The examiner steadies a handheld eye microscope against the patient's forehead. This part is what the patient feels.

It goes on the end of a polished steel rod, 4 mm in diameter, which enters it by 5.5 mm and carries it along its own axis. The patient leans on it with up to 20 N, and skulls differ, so it has to settle on a slightly curved, sloping surface without a hard spot over the rod. Keep the pressure on the skin below 50 kPa. It must not come off the rod in use.

It touches skin for minutes at a time and is wiped between patients. Behind it, the rod must stay free to slide into a guide 11.5 mm across, whose front is 21 mm away at the closest. 1,000 a year.

Soft contact calls for rubber; this is NBR, pressed in a mould and bonded to the rod. At 28 mm across, 20 N spread over the whole 616 mm² is 32 kPa; how evenly it spreads has still to be tested.

The front is dished by 2.1 mm, so the rim touches first and then settles on the forehead. The rim is only 1.7 mm thick and gives on a sloping brow. Its front edges are rounded.

Behind the disc, a neck of 8 to 9 mm has a 4.1 mm socket, 5.5 mm deep, which gives the bond its area. In front of the rod's end, 2.9 mm of rubber remains. The rod presses there with 20/12.6 = 1.6 MPa; whether its end can still be felt has to be tested.

The mould parts at the rim, the widest place, so the pad comes out without an undercut. Skin contact and resistance to the wipes have still to be tested.

The model, in FreeCAD:

```python
"""Forehead pad."""

import math

import FreeCAD as App
import Part
from FreeCAD import Vector

FOREHEAD_PAD = [(0, 5.5), (2.05, 5.5), (2.05, 0), (4, 0), (4.5, 5, -2), (14, 8.8), (14, 10.5, -0.6), (12.5, 10.5, -2), (6, 8.4, -18), (0, 8.4)]


def section(points):
    """The half section of a turned piece."""
    outline = [Vector(p[0], 0, p[1]) for p in points]
    edges = []
    last = outline[0]
    for i in range(1, len(points)):
        corner = outline[i]
        if len(points[i]) == 2:
            edges.append(Part.makeLine(last, corner))
            last = corner
            continue

        edge = points[i][2]
        back = (outline[i - 1] - corner).normalize()
        ahead = (outline[(i + 1) % len(outline)] - corner).normalize()
        half_angle = back.getAngle(ahead) / 2
        setback = edge if edge > 0 else -edge / math.tan(half_angle)
        start = corner + back * setback
        end = corner + ahead * setback
        edges.append(Part.makeLine(last, start))
        if edge > 0:
            edges.append(Part.makeLine(start, end))
        else:
            inward = (back + ahead).normalize()
            middle = corner + inward * (-edge / math.sin(half_angle) + edge)
            edges.append(Part.Arc(start, middle, end).toShape())
        last = end
    edges.append(Part.makeLine(last, outline[0]))
    return Part.Face(Part.Wire(edges))


points = FOREHEAD_PAD

result = section(points).revolve(Vector(0, 0, 0), Vector(0, 0, 1), 360)
Part.show(result)
```
